Core of a soap pump's head: takes soap from the stem, turns it into the spout and carries the metal covers. Datum: the stem's top end, up positive.
- Stem: tip 7.6 mm down to −2.8 mm, end chamfered to 7.0 mm; ramp to an 8.0 mm bead ending at −4.6 mm; groove 7.6 mm from −4.8 to −5.6 mm; 8.0 mm below, widening slowly.
- Outlet ball: 4 mm, top at −1.0 mm when shut; lift 1 to 2 mm without blocking the flow.
- Spout: tube, 4.5 mm outside, 3.7 mm inside, horizontal at +4.6 mm, inner end 4 mm from the axis.
- Head cover: 21.2 mm inside, top at +10.4 mm, inner corner 3.1 mm, lower edge at −9.7 mm.
- Steel sleeve round the stem: 11.5 mm outside, 10.7 mm inside, from −7.8 to −26.8 mm.
- Push 100 N, pull 50 N, 6 bar if blocked.
- 100,000 a year.

Every neighbour is pushed on, so each gets its own straight seat on one PP moulding.

The stem's tip seals in a 7.4 mm socket and stops at a shoulder where the way narrows to 6 mm. Lower down, a 7.6 mm ring passes the tip freely and snaps under the 8 mm bead. It catches by 0.2 mm a side, because it must strip from its core. I estimate that it holds 80 N, to be tested against the 50 N pull.

A 1.6 mm pin hangs from the roof to +0.5 mm. It stops the ball after 1.5 mm and leaves the way open all round. The flow then turns into a 4.3 mm socket for the spout, with a lead-in outside and a step at its floor.

The head cover presses on a 21.4 mm seat and lies on the top, which takes the push. The sleeve slides up the 10.8 mm shank to a shoulder, past a barb that gives because crossed slits divide the shank's end. The barb stands 0.25 mm proud of the shank, and in the mould the steel round the shank can only pull down over it. A square back would catch there and tear, so the back slopes at 45°, from 0.75 to 1 mm above the shank's end. The core is split at the ring, and its upper part stands on a 5 mm stalk through the lower. The lower part leaves first and takes the slits' blades along, so that the shank's end can bend in, then the steel round the shank, and last the upper part, off which the ring strips. On the pump the slope doesn't let the sleeve go: the stem leaves the shank's end only 0.1 mm a side to bend in, and the sleeve would need 0.3 mm. The space under the roof is cored out to avoid lumps, but the wall round the way stays about 3 mm thick, beside a 1 mm skirt. It sets the cooling time and may sink, so the spout's socket, which runs through it, must be measured on the first mouldings.

The model, in FreeCAD:

```python
"""Head insert. Origin at the end of its shank. It turns the flow from the stem into the spout."""

import FreeCAD as App
import Part
from FreeCAD import Vector
from math import radians, sin, tan

HEIGHT = 203
BODY_D, BODY_H, SHOULDER_ANGLE = 67, 143.8, 15
BASE_Z = 1.5
SHEET = 0.6
BODY_BORE = BODY_D - 2 * SHEET
NECK_E = 25
NECK_H = 10.2
GASKET_T = 1.5
SQUEEZE = 0.3
HEAD_D = 22
HEAD_R = 3.5
SLEEVE_D = 11.5
SPOUT_D = 4.5
SPOUT_WALL = 0.4
SPOUT_HOLE = 5
SPOUT_DROP = 6.2
SHELL = 0.4
SLEEVE_L, SPOUT_ROOT = 19, 4  # the sleeve's length; the spout's inner end, from the axis
WALL, WEB, DRAFT, BORE_DRAFT = 1, 1.2, 1, 0.5  # walls, plates and draft angles
TIGHT, LAND, LEAD, RING = 0.2, 2.8, 0.3, 0.2  # a press fit, its straight seat, its lead-in and the ring that locks it
SNUG = 0.1
PLAY = 0.3
CORNER, GATE_ROOM = 0.3, 0.5  # inside radius; room for the stub of a gate
BARB = 0.3
SLIT_W = 1.2
SLIT_L = 8
RIM_H = 4
RETAINER_L, GUIDE_L = 14, 5.5  # the retainer's depth in the housing; the shank's depth in the retainer at rest
STEM_D = 8
STEM_L = 37.6
TIP_D, RAMP_L, WAY_D = 7.6, 1.5, 6  # the stem's tip, which seals in the head; the ramp from it to the snap bead; the way above it
OUTLET_BALL = 4
OUTLET_DEPTH = 3
LIFT = 1.5
PIN_D = 1.6


def rise(d):
    """Height of the shoulder above the body's edge, at diameter d. Its flat rim lies on that edge."""
    return SHEET + max(BODY_BORE - d, 0) / 2 * tan(radians(SHOULDER_ANGLE))


def taper(length, angle=DRAFT):
    """What draft adds to a diameter over this length."""
    return 2 * length * tan(radians(angle))


BODY_Z = BASE_Z + SHEET
BODY_TOP = BODY_Z + BODY_H
NECK_TOP = BODY_TOP + rise(NECK_E) + NECK_H
FLANGE_Z = NECK_TOP + GASKET_T - SQUEEZE
RIM_Z = FLANGE_Z + WEB + RIM_H
SHANK_Z = RIM_Z + WALL - GUIDE_L
STOP_Z = RIM_Z - RETAINER_L
SLEEVE_Z = SHANK_Z + WALL + PLAY
STEM_TOP = STOP_Z + STEM_L
OUTLET_Z = STEM_TOP - OUTLET_DEPTH
CATCH_Z = STEM_TOP - LAND - RAMP_L - LEAD
SPOUT_Z = HEIGHT - SPOUT_DROP
INSERT_D, INSERT_SKIRT = HEAD_D - 2 * SHELL + TIGHT, SLEEVE_Z + SLEEVE_L - SHANK_Z
INSERT_TOP = HEIGHT - SHELL - SHANK_Z


def section(*corners):
    """Half a section through the axis, from corners (diameter, z); a third figure rounds the corner."""
    points = [Vector(c[0] / 2, 0, c[1]) for c in corners]
    edges, last = [], points[0]
    for i in range(1, len(corners)):
        point = points[i]
        if len(corners[i]) == 3:
            radius = corners[i][2]
            back = (points[i - 1] - point).normalize()
            ahead = (points[i + 1] - point).normalize()
            half_angle = back.getAngle(ahead) / 2
            reach = radius / tan(half_angle)
            start, end = point + back * reach, point + ahead * reach
            middle = point + (back + ahead).normalize() * (radius / sin(half_angle) - radius)
            edges.append(Part.LineSegment(last, start).toShape())
            edges.append(Part.Arc(start, middle, end).toShape())
            last = end
        else:
            edges.append(Part.LineSegment(last, point).toShape())
            last = point
    edges.append(Part.LineSegment(last, points[0]).toShape())
    return Part.Face(Part.Wire(edges))


def turn(face):
    """A full turn of a section about the axis."""
    return face.revolve(Vector(0, 0, 0), Vector(0, 0, 1), 360)


def cup_form(d, h, r, inset=0):
    """The outside of a cup whose mouth lies at z = 0, or with an inset its inside."""
    return turn(section((0, 0), (d - 2 * inset, 0), (d - 2 * inset, h - inset, r - inset), (0, h - inset)))


def drafted_bar(length, w1, z1, w2, z2):
    """A bar along x, centred on the axis, whose width goes from w1 at z1 to w2 at z2."""
    x = -length / 2
    outline = Part.makePolygon([
        Vector(x, -w1 / 2, z1), Vector(x, w1 / 2, z1),
        Vector(x, w2 / 2, z2), Vector(x, -w2 / 2, z2), Vector(x, -w1 / 2, z1)])
    return Part.Face(outline).extrude(Vector(length, 0, 0))


def spout_socket():
    bore_r, seat_r, hole_r = SPOUT_D / 2 - SPOUT_WALL, (SPOUT_D - TIGHT) / 2, SPOUT_HOLE / 2
    z = SPOUT_Z - SHANK_Z
    points = [
        (PIN_D, 0), (PIN_D, bore_r), (SPOUT_ROOT, bore_r), (SPOUT_ROOT, seat_r),
        (INSERT_D / 2 - WALL / 2, seat_r), (INSERT_D / 2, hole_r),  # lead-in
        (INSERT_D, hole_r), (INSERT_D, 0)]
    outline = Part.makePolygon([Vector(x, 0, z + r) for x, r in points + points[:1]])
    return Part.Face(outline).revolve(Vector(0, 0, z), Vector(1, 0, 0), 360)


def shank_slits():
    slit = drafted_bar(SLEEVE_D + WALL, SLIT_W, 0, SLIT_W - taper(SLIT_L), SLIT_L)
    return slit.fuse(slit.rotated(Vector(0, 0, 0), Vector(0, 0, 1), 90))


stem, catch, spout, pin = (z - SHANK_Z for z in (STEM_TOP, CATCH_Z, SPOUT_Z, OUTLET_Z + OUTLET_BALL / 2 + LIFT))
top, skirt, roof, seat, corner = INSERT_TOP, INSERT_SKIRT, INSERT_TOP - GATE_ROOM - WALL, stem - LAND, HEAD_R - SHELL
sleeve_bore, socket_d, ring_d, boss_w = SLEEVE_D - 2 * SHELL, TIP_D - TIGHT, STEM_D - 2 * RING, SPOUT_D + 2 * WEB
skirt_bore, draft = INSERT_D - 2 * WALL, taper(roof - skirt)

# Boss for the spout, from the roof down, trimmed to the skirt
boss_top_w, boss_root_w = boss_w + taper(top - spout), boss_w + taper(WALL)
boss = Part.makeCylinder(boss_w / 2, HEAD_D, Vector(0, 0, spout), Vector(1, 0, 0))
boss = boss.fuse(
    drafted_bar(HEAD_D, boss_root_w, spout, boss_top_w, top - WALL).translated(Vector(HEAD_D / 2, 0, 0)))
boss = boss.common(cup_form(INSERT_D, top - skirt, corner, WEB / 2).translated(Vector(0, 0, skirt)))

body = turn(section(
    (0, 0), (sleeve_bore - LEAD, 0), (sleeve_bore + 2 * BARB, WALL - BARB), (sleeve_bore + 2 * BARB, WALL - BARB + SNUG / 2),  # barb, whose back slopes at 45° to leave the mould
    (sleeve_bore + SNUG, WALL), (sleeve_bore + SNUG, skirt), (SLEEVE_D, skirt),  # seat and shoulder for the sleeve
    (SLEEVE_D + draft, roof, 2 * CORNER), (skirt_bore - draft, roof, corner - WEB), (skirt_bore, skirt),  # hollow under the roof
    (INSERT_D, skirt), (INSERT_D, top, corner), (3 * PIN_D, top),  # seat for the shell, which lies on the whole top
    (2 * PIN_D, top - GATE_ROOM), (PIN_D + LEAD, top - GATE_ROOM), (PIN_D, top), (0, top),  # dimple round the gate's stub
))

bore = turn(section(
    (0, 0), (STEM_D + 2 * SNUG + taper(catch, BORE_DRAFT), 0), (STEM_D + 2 * SNUG, catch - 2 * WALL),  # room for the stem
    (ring_d, catch - WALL), (ring_d, catch - RING), (STEM_D, catch), (STEM_D, seat - RAMP_L),  # ring that snaps under its bead
    (socket_d, seat), (socket_d, stem), (WAY_D, stem), (WAY_D - taper(roof - stem, 1.5 * DRAFT), roof, CORNER),  # its seat and shoulder; the way up
    (PIN_D + taper(roof - pin), roof, CORNER), (PIN_D, pin), (0, pin),  # pin that limits the ball's lift
))

# The boss is cored out from above
core_l, core_w, core_z = HEAD_R + WALL, SPOUT_D, spout + boss_w / 2
core_draft = taper(top - core_z, 3 * DRAFT)
x, y = core_l / 2 - WALL, core_w / 2 - WALL
core_parts = [
    drafted_bar(2 * y, core_l - core_draft, core_z, core_l, top).rotated(Vector(0, 0, 0), Vector(0, 0, 1), 90)]
for i, centre in enumerate([Vector(x, y, core_z), Vector(-x, y, core_z), Vector(-x, -y, core_z), Vector(x, -y, core_z)]):
    quarter = Part.makeCone(WALL - core_draft / 2, WALL, top - core_z, centre, Vector(0, 0, 1), 90)
    core_parts.append(quarter.rotated(centre, Vector(0, 0, 1), 90 * i))
core = drafted_bar(2 * x, core_w - core_draft, core_z, core_w, top).multiFuse(core_parts).removeSplitter()
core = core.translated(Vector(SPOUT_ROOT + WALL / 2 + core_l / 2, 0, 0))

result = boss.fuse(body).cut(bore).cut(spout_socket()).cut(shank_slits()).cut(core).removeSplitter()
Part.show(result)
```
